- Job: pulls the two jaws of a hand-tightened pipe clamp together, and swings aside to open it.
- Datum: the centre of its pivot, a 6 mm pin across a slot 8.6 mm wide. The slot ends in a half round 7.8 mm behind the pin and is open in front.
- The upper jaw has a slot of 8.6 mm for the shank. The nut's seat lies 28.5 mm above the pivot when tight, and about 6 mm higher when a fresh seal is first gripped.
- The nut has an M8 × 1.25 thread for 16 mm above its seat, then an open cross hole that the bolt should not enter. It is 304 too, so the bolt's thread and the nut's seat are kept greased with food-grade grease against galling.
- Pull: 1.9 kN at the strongest hand torque.
- Motion: at least 90 degrees outwards, every batch.
- Wet, detergent, ethanol, autoclave at 121 °C. 20,000 a year.

I head the bolt from 304 wire and roll its thread, which suits a slender part with one thick end. The shank is 7.1 mm, the right blank for rolling M8.

From the pivot to the tip is 44 mm. When tight, the tip stands 15.5 mm above the seat, half a millimetre short of the cross hole. With the seat 6 mm higher some 8.5 mm of thread still engages. The thread covers the last 35.5 mm, so it never runs out under the nut.

The eye is a 12 mm ball, the natural shape for heading, trimmed to 8.1 mm across two flats, 0.5 mm less than the slot. Centred, it clears the slot's round end by about 0.15 mm as it turns. A 6.2 mm hole runs freely on the pin.

The section beside the hole is 39 mm², close to the thread's 36.6 mm², so both carry the 1.9 kN at about 50 MPa.

CAD program (build123d, mm):

```python
"""Swing bolt."""

from build123d import *

SLOT_W, SIDE_PLAY = 8.6, 0.5  # the slot that the eye turns in, and the eye's play in it
RUNNING_HOLE = 6.2
BOLT_D = 8
BLANK_D = 7.1
TIP_CHAMFER = 0.8
BOLT_L, THREAD_L = 44, 35.5  # from the middle of the eye; the tip ends just under the nut's cross hole
EYE_D, EYE_W, EYE_END = 12, SLOT_W - SIDE_PLAY, 5.6  # a ball with two flats and a flat end

with BuildPart() as bolt:
    Sphere(EYE_D / 2, rotation=(0, 0, 90))
    Cylinder(BLANK_D / 2, BOLT_L - THREAD_L, align=(Align.CENTER, Align.CENTER, Align.MIN))
    with BuildSketch(Plane.XY.offset(BOLT_L)):
        Circle(BOLT_D / 2)
    extrude(amount=-THREAD_L)
    chamfer(bolt.edges().sort_by(Axis.Z)[-1], TIP_CHAMFER)
    Box(EYE_W, 2 * EYE_D, 2 * BOLT_L, mode=Mode.INTERSECT)
    split(bisect_by=Plane.XY.offset(-EYE_END))
    Cylinder(RUNNING_HOLE / 2, EYE_D, rotation=(0, 90, 0), mode=Mode.SUBTRACT)

result = bolt.part
```
